- Two of the four supports on which a drone rests in its truck launcher. At take-off it slides forward out of an open slot.
- Datum: the inner face of a 12 mm aluminium hanger on the aircraft, with an M10 thread. The part sits there and points toward the aircraft's middle.
- The launcher's fork is a 12 mm steel plate, standing 25 to 37 mm from that face, with a slot 28 mm wide. The launcher is welded, so the fork may stand 4 mm nearer or farther.
- This support must not guide the aircraft sideways; others do that.
- Load: 0.85 kN at rest and 2.6 kN on rough roads, at the fork.
- Painted steel, rain and grit. 60 a year.

This is a roller-like pin that rubs on steel in the wet, so I turn it from 304 bar: no coating to wear off.

The neck is 24 mm, which leaves 4 mm of play in the slot. It runs from 21 to 43 mm off the hanger. If the fork stands 4 mm nearer it only just reaches the collar; 4 mm farther, it is still on the neck.

With the fork 4 mm farther, the road load acts 35 mm out: 2.6 kN × 35 mm = 91 N m, which tries to tip the spool off its seat. A collar of 40 mm diameter gives the bolt a 20 mm lever against that, so below about 4.6 kN of tension the spool would tip over its rim. To keep the whole seat closed takes more: its ring, 39 mm outside and 11.5 mm inside, starts to open at one edge when the moment reaches the tension × 5.3 mm, so 91 N m / 5.3 mm = 17 kN. The bolt has play in its bore, so friction must hold the road load as well: 2.6 kN / 0.15 = 17 kN. An M10 of class 8.8, tightened to 25 kN, does both. The bore is 10.5 mm.

The collar's edge toward the neck has a 2 mm chamfer. It leads the fork onto the neck when the aircraft is slid back into the slots slightly off line.

The model, in CadQuery:

```python
"""Launch spool. Its neck lies in a right-hand fork, with room to both sides."""

import cadquery as cq

SLEEVE_BORE = {8: 8.5, 10: 10.5, 12: 12.5}
SPOOL_D = 24
SPOOL_COLLAR = (40, 21)
SPOOL_NECK = 22
SPOOL_LEAD = 2

SPOOL_LONG = SPOOL_COLLAR[1] + SPOOL_NECK
neck = SPOOL_COLLAR[1]

rim, bore, edge = SPOOL_COLLAR[0] / 2, SLEEVE_BORE[10] / 2, 0.5
outside = [(rim - edge, 0), (rim, edge), (rim, neck - SPOOL_LEAD), (rim - SPOOL_LEAD, neck), (SPOOL_D / 2, neck)]
last = outside[-1][0]

result = (
    cq.Workplane("XZ")
    .polyline([
        (bore + edge, 0),
        *outside,
        (last, SPOOL_LONG - edge),
        (last - edge, SPOOL_LONG),
        (bore + edge, SPOOL_LONG),
        (bore, SPOOL_LONG - edge),
        (bore, edge),
    ])
    .close()
    .revolve(360, (0, 0, 0), (0, 1, 0))
)
```
